A driverless pallet truck must know that its pallet is fully on. Design the left-hand feeler that the pallet presses toward a switch in the fork heel.

Heights count from the floor with the forks down, widths from the truck's middle, depths from the heel's flat face.
- **Switch:** 18 mm, inductive, range 12 mm on any metal. Its face lies 0.5 mm behind the heel's, at width 272, height 175.
- **Fixing:** two M4 threads at height 278, widths 215 and 270.
- **Pallet:** its end deck spans heights 100 to 144 on entry, and 85 to 129 once it rests on the forks.
- **Fork:** widths 105 to 275, top at 85. It moves with the heel, whose edge is at 295.

The pallet may go on until it touches the heel, many times a day. The feeler must then spring back. 300 a year.

One leaf of spring steel does the work of hinge, feeler and return spring. It is laser-cut from 0.76 mm stainless 301, kinked once at height 262, and painted white.

Below the kink it leans out by 12°. At the switch it then rests 87 x tan 12° = 18.5 mm from the heel, well beyond the 12 mm range. A pallet pushes it flat and so into range.

The root is 95 mm wide, over the two screws. From it an arm reaches inward to width 78, between heights 95 and 165. Its lower edge clears the fork by 10 mm and still meets the deck in both positions. A small tab hangs from the arm's inner end, beside the fork.

Pressed flat, the leaf moves 34 mm at height 100. The deck then holds it parallel to the heel up to height 144, only 118 mm below the kink, where it sets off at 12°, or 0.21 rad. That bends it at the kink to about 2 x 190,000 x 0.76 x 0.21 / 118 = 510 MPa, a little over half of the 965 MPa at which full-hard 301 yields, so it springs back.

The part in CadQuery (millimetres):

```python
"""Left flap."""

import math
import cadquery as cq

T1 = 0.76
CLEAR = {3: 3.4, 4: 4.5, 5: 5.5, 6: 6.6, 8: 9, 10: 11}


def tan(angle):
    return math.tan(math.radians(angle))


FLAP_Y, FLAP_Z, FLAP_LEAN = (78, 100, 195, 290), (58, 95, 165, 262, 290), 12
FLAP_SCREWS = [(215, 278), (270, 278)]


def bent(path, lean, t, r, width):
    """A bent sheet: path is its outside and turns left by lean at its one bend, r is the inner radius."""
    start, bend, end = path
    a = math.radians(lean)
    inside = (bend[0] - t, bend[1] + t * tan(lean / 2))
    return (
        cq.Workplane("XZ")
        .polyline([
            start, bend, end,
            (end[0] - t, end[1]), inside,
            (start[0] - t * math.cos(a), start[1] + t * math.sin(a)),
        ])
        .close()
        .extrude(width, both=True)
        .edges(cq.selectors.NearestToPointSelector((bend[0], 0, bend[1])))
        .fillet(r + t)
        .edges(cq.selectors.NearestToPointSelector((inside[0], 0, inside[1])))
        .fillet(r)
    )


(inner, tab, step, outer), (foot, low, ledge, root, top) = FLAP_Y, FLAP_Z
corners = [
    (inner, foot), (tab, foot), (tab, low), (outer, low),
    (outer, top), (step, top), (step, ledge), (inner, ledge),
]

sheet = bent([(-root * tan(FLAP_LEAN), 0), (0, root), (0, top)], FLAP_LEAN, T1, 4, outer)
blank = (
    cq.Workplane("YZ")
    .polyline(corners)
    .close()
    .extrude(root, both=True)
    .edges("|X")
    .fillet(4)
)
holes = (
    cq.Workplane("YZ")
    .pushPoints(FLAP_SCREWS)
    .circle(CLEAR[4] / 2)
    .extrude(root, both=True)
)
flap = sheet.intersect(blank).cut(holes)

result = flap
```
